This pinion takes the drive off a small brushed motor in a servo. All heights are from the motor's front face.

- Shaft: 1.5 mm (1.494 to 1.500), plain and round, ending at 4.6 mm with a 0.3 mm chamfer. The motor's boss rises to 1.8 mm.
- It drives a 44-tooth brass wheel, module 0.3, 20°, shift -0.45, at 7.95 mm centres, between 3.1 and 4.2 mm high.
- The recess round it is 3.9 mm across and closed at 5.0 mm.
- The ratio should be close to 4.9:1.
- 15,600 rpm free, 10 mN m at stall, with frequent reversals.
- It must hold without a key or flat. The motor's rear end can be supported during fitting.
- Quantity: 20,000 a year.

Nine teeth give 4.89:1, and a shift of +0.45 matches the wheel and thickens such small teeth. The tips are at 3.57 mm, inside the 3.9 mm recess.

At stall the tooth force is only 0.010 / 0.00135 = 7.4 N, so brass C360 is strong enough, and it turns and hobs easily from bar.

Holding a plain shaft is the harder task. The root diameter is 2.22 mm, so a 1.48 mm bore leaves 0.37 mm of wall, too little for a set screw. I rely on a press fit and size the bore with a round broach to H7, which makes it 0.004 to 0.02 mm tight. I estimate a grip of at least 50 mN m, five times the stall torque.

The pinion is 2.3 mm long, about twice the wheel's width, for the sake of that grip. It ends flush with the shaft.

The model, in OpenSCAD:

```openscad
// Motor pinion. Its lower end lies on z = 0, which is 2.3 mm above the motor's front face.

$fn = 96;

PRESSURE_ANGLE = 20;

MOTOR_PINION_MODULE = 0.3;
MOTOR_PINION_COUNT = 9;
MOTOR_PINION_SHIFT = 0.45;
MOTOR_PINION_BACKLASH = 0.02;
MOTOR_PINION_L = 2.3;
MOTOR_PINION_BORE = 1.48;

eps = 0.01;

function polar(radius, angle) = radius * [cos(angle), sin(angle)];

// Involute teeth with rounded roots, the first on +X.
module tooth_outline(m, count, shift, backlash, steps = 20) {
    pitch_d = m * count;
    base = pitch_d / 2 * cos(PRESSURE_ANGLE);
    tip = pitch_d / 2 + m * (1 + shift);
    root = pitch_d / 2 - m * (1.25 - shift);
    foot = root + m / 4;
    thickness = m * (PI / 2 + 2 * shift * tan(PRESSURE_ANGLE)) - backlash;

    // Half the tooth's angle at radius r.
    function roll(r) = acos(min(base / r, 1));
    function half(r) =
        (thickness / pitch_d + tan(PRESSURE_ANGLE) - tan(roll(r))) * 180 / PI
        - PRESSURE_ANGLE + roll(r);

    radii = [for (k = [0 : steps]) foot + (tip - foot) * k / steps];
    pitch = 360 / count;

    // The root's arc, through the feet of two teeth and the root circle.
    gap = pitch / 2 - half(foot);
    width = foot * sin(gap);
    depth = foot * cos(gap) - root;
    root_r = (width * width + depth * depth) / (2 * depth);
    sweep = asin(width / root_r);

    tooth = [
        for (r = radii) [r, -half(r)],
        [tip, 0],
        for (k = [steps : -1 : 0]) [radii[k], half(radii[k])]
    ];

    polygon([
        for (n = [0 : count - 1])
            let (a = n * pitch, middle = a + pitch / 2)
            each [
                for (p = tooth) polar(p[0], a + p[1]),
                for (k = [1 : steps - 1])
                    let (t = sweep * (2 * k / steps - 1))
                    polar(root + root_r, middle) - polar(root_r, middle - t)
            ]
    ]);
}

difference() {
    linear_extrude(MOTOR_PINION_L)
        tooth_outline(MOTOR_PINION_MODULE, MOTOR_PINION_COUNT,
                      MOTOR_PINION_SHIFT, MOTOR_PINION_BACKLASH);
    translate([0, 0, -eps])
        cylinder(d = MOTOR_PINION_BORE, h = MOTOR_PINION_L + 2 * eps);
}
```
